In a motor housing, this part must force the cooling air through the middle of a 75 mm fan and mustn't creep into it; 3,000 are needed a year. Measured forward from the stator's front face, coil heads reach 14 mm, the fan runs from 19 to 31 mm and a fixed bearing plate stands at 39 mm; the stator's two screw heads, 3 mm high, sit 35.5 mm either side of the axis. The housing is about 88 mm wide inside with four ribs at 45°, whose crests lie on an 82 mm circle up to 11 mm ahead of the stator and on one of 83.7 mm from 14 mm on, where the ribs are 1.9 mm thick, and a 1 mm² earth lead has to pass the fan safely, 42.8 mm from the axis.

A 2 mm wall fills the housing's outline with 0.2 mm of gap and leaves a 52 mm eye, well inside the fan's rim. It stands 15 to 17 mm ahead of the stator: 1 mm clear of the coils and 2 mm clear of the fan.

It is held both ways. An 82 mm skirt presses between the ribs and reaches back to the stator, with notches 5 mm deep over the screw heads. Four legs run forward past the fan and end 0.6 mm short of the bearing plate. Should the press fit loosen, the baffle can move only that far.

The earth lead runs in a closed duct of 3.8 mm bore, moulded on beside the fan, so the blades can't touch it. One moulding in flame-retardant nylon holds all this. A flat on the rim keeps the gate's stub off the housing.

CAD program (FreeCAD, mm):

```python
"""Fan baffle. Shuts the housing but for the fan's eye. Its skirt reaches the stator and its legs the bearing plate, so it can't creep into the fan.
Origin on the axis at the wall's front face; z runs back to the stator, whose front face lies at z = 17, and x points down"""

import FreeCAD as App
import Part
from FreeCAD import Vector
from math import radians, sin, sqrt, tan

SIDES = (-1, 1)
X_MOTOR = 402
PLATE_T = 4
WALL = 2.5
MOULD_DRAFT = 0.5
MOTOR_FLANGE_L = 26
BARREL_D, BARREL_W, BARREL_DRAFT, PANEL_W, PANEL_RISE, CHEEK_H = 92.5, 93.5, 1.1, 46, 2, 38
LABEL_W = 30
X_FAN, X_BAFFLE, X_CORE = (X_MOTOR + x for x in (12, 26, 43))
RIB_T = 3.4
BAFFLE_D = 82
BAFFLE_PLAY = 0.6
BAFFLE_T, BAFFLE_EYE, BAFFLE_GAP, BAFFLE_NOTCH, DUCT_AT, DUCT_D, DUCT_BORE = 2, 52, 0.2, 5, (-40.3, 14.5), 6.4, 3.8
BAFFLE_FLAT = BARREL_W / 2 - WALL - 1
Z = Vector(0, 0, 1)


def round_corner(before, corner, after, radius):
    """The start, middle and end of the arc that rounds a corner."""
    u, v = (before - corner).normalize(), (after - corner).normalize()
    half = u.getAngle(v) / 2
    middle = (u + v).normalize()
    reach = radius / tan(half)
    return [corner + u * reach, corner + middle * (radius / sin(half) - radius), corner + v * reach]


def closed_wire(corners):
    """Joins corners with lines; each is one point, or the three points of an arc."""
    edges = []
    for corner, following in zip(corners, corners[1:] + corners[:1]):
        if len(corner) == 3:
            edges.append(Part.Arc(*corner).toShape())
        if corner[-1].distanceToPoint(following[0]) > 1e-6:
            edges.append(Part.LineSegment(corner[-1], following[0]).toShape())
    return Part.Wire(edges)


def turn(profile):
    """Revolves (radius, z) or (radius, z, corner radius) about Z."""
    points = [Vector(p[0], 0, p[1]) for p in profile]
    corners = []
    for i, p in enumerate(profile):
        if len(p) > 2:
            corners.append(round_corner(points[i - 1], points[i], points[(i + 1) % len(points)], p[2]))
        else:
            corners.append([points[i]])
    return Part.Face(closed_wire(corners)).revolve(Vector(0, 0, 0), Z, 360)


def boss(at, way, d, length, draft=0.0):
    """A round boss or pocket; it narrows along way by the draft."""
    return Part.makeCone(d / 2, d / 2 - length * tan(radians(draft)), length, at, way)


def drafted(x):
    """How far the barrel has narrowed at x from the motor housing's front face."""
    return (x - MOTOR_FLANGE_L) * tan(radians(BARREL_DRAFT))


def half_panel(points, radii, barrel_r, blend_r):
    """The arcs of half a panel, from its middle to where it blends into the round barrel."""
    arcs = [round_corner(points[i], points[i + 1], points[i + 2], radius) for i, radius in enumerate(radii)]
    along = (points[-1] - points[-2]).normalize()
    out = Vector(along.y, -along.x, 0)
    away = points[-2].dot(out) + blend_r
    centre = out * away - along * sqrt((barrel_r + blend_r) ** 2 - away ** 2)
    toward = (out + centre * (1 / (barrel_r + blend_r))).normalize()
    arcs.append([centre - out * blend_r, centre - toward * blend_r, centre * (barrel_r / (barrel_r + blend_r))])
    return arcs


def barrel_section(z, less):
    """The round barrel with its four panels, smaller all round by less."""
    crest, edge, brow = BARREL_W / 2 - less, CHEEK_H / 2 - 0.6 * less, PANEL_W / 2 - 0.65 * less
    root, foot = 33 - 0.7 * less, 27 - 0.7 * less
    barrel_r, blend_r = BARREL_D / 2 - less, 4 + less
    side = half_panel([Vector(crest, 0, 0), Vector(crest, edge, 0), Vector(root, foot, 0)], [6 - less], barrel_r, blend_r)
    top = half_panel([Vector(crest, 0, 0), Vector(crest, LABEL_W / 2 + 3 - 0.2 * less, 0),
                      Vector(crest - PANEL_RISE + 0.2 * less, brow, 0), Vector(root, foot + 1, 0)],
                     [11 - less, 6 - less], barrel_r, blend_r)
    # The top panels face along X and the side panels along Y
    side = [[Vector(p.y, p.x, 0) for p in reversed(arc)] for arc in reversed(side)]
    start, end = top[-1][2], side[0][0]
    quarter = top + [[start, (start + end).normalize() * barrel_r, end]] + side
    half = quarter + [[Vector(-p.x, p.y, 0) for p in reversed(arc)] for arc in reversed(quarter)]
    section = closed_wire(half + [[Vector(-p.x, -p.y, 0) for p in arc] for arc in half])
    return section.translated(Vector(0, 0, z))


length, r, duct = X_CORE - X_BAFFLE, BAFFLE_D / 2, (-DUCT_AT[1], DUCT_AT[0])
baffle = Part.makeLoft([barrel_section(z, WALL + BAFFLE_GAP + drafted(X_BAFFLE - X_MOTOR + z)) for z in (0, BAFFLE_T)], True, True)

# notches for the housing's ribs
notch = Part.makeBox(5, RIB_T - 1, BAFFLE_T, Vector(r + 0.75, -(RIB_T - 1) / 2, 0))
cuts = [notch.rotated(Vector(0, 0, 0), Z, angle) for angle in (45, 135, 225, 315)]
# a flat keeps the gate's vestige off the housing
cuts.append(Part.makeBox(BAFFLE_D, BAFFLE_D, BAFFLE_T, Vector(BAFFLE_FLAT, -BAFFLE_D / 2, 0)))
cuts.append(Part.makeCylinder(BAFFLE_EYE / 2, BAFFLE_T))
baffle = baffle.cut(cuts)

skirt = turn([(r - 4, 0), (r + 0.7, 0), (r + 0.7, BAFFLE_T), (r + 0.06, BAFFLE_T, 0.5), (r, 9), (r - 0.2, length), (r - 1.8, length),
              (r - 2, BAFFLE_T, 1), (r - 4, BAFFLE_T)])
baffle = baffle.fuse(skirt).removeSplitter()

for side in SIDES:  # notches over the stator's screws
    points = [Vector(x, side * 30, z) for x, z in ((-7, length - BAFFLE_NOTCH), (7, length - BAFFLE_NOTCH), (8, length), (-8, length))]
    notch = Part.Face(Part.makePolygon(points + points[:1])).extrude(Vector(0, side * 12, 0))
    baffle = baffle.cut(notch)

leg_sections = []
for z in (0, X_MOTOR + PLATE_T + BAFFLE_PLAY - X_BAFFLE):
    inset = abs(z) * tan(radians(0.6))
    u, v = 2.2 / 2 - inset, 7 / 2 - inset
    points = [Vector(r - 0.7 + x, y, z) for x, y in ((-u, -v), (u, -v), (u, v), (-u, v))]
    leg_sections.append(Part.makePolygon(points + points[:1]))
leg = Part.makeLoft(leg_sections, True, True)
legs = [leg.rotated(Vector(0, 0, 0), Z, angle) for angle in (45, 135, 225, 315)]

# A closed duct takes the earth lead past the fan
tube = boss(Vector(*duct, 0), -Z, DUCT_D, X_BAFFLE - X_FAN, MOULD_DRAFT)
bore = boss(Vector(*duct, X_FAN - X_BAFFLE), Z, DUCT_BORE, X_CORE - X_FAN, -MOULD_DRAFT)
baffle = baffle.fuse(legs + [tube]).removeSplitter().cut(bore)

result = baffle.removeSplitter()
Part.show(result)
```
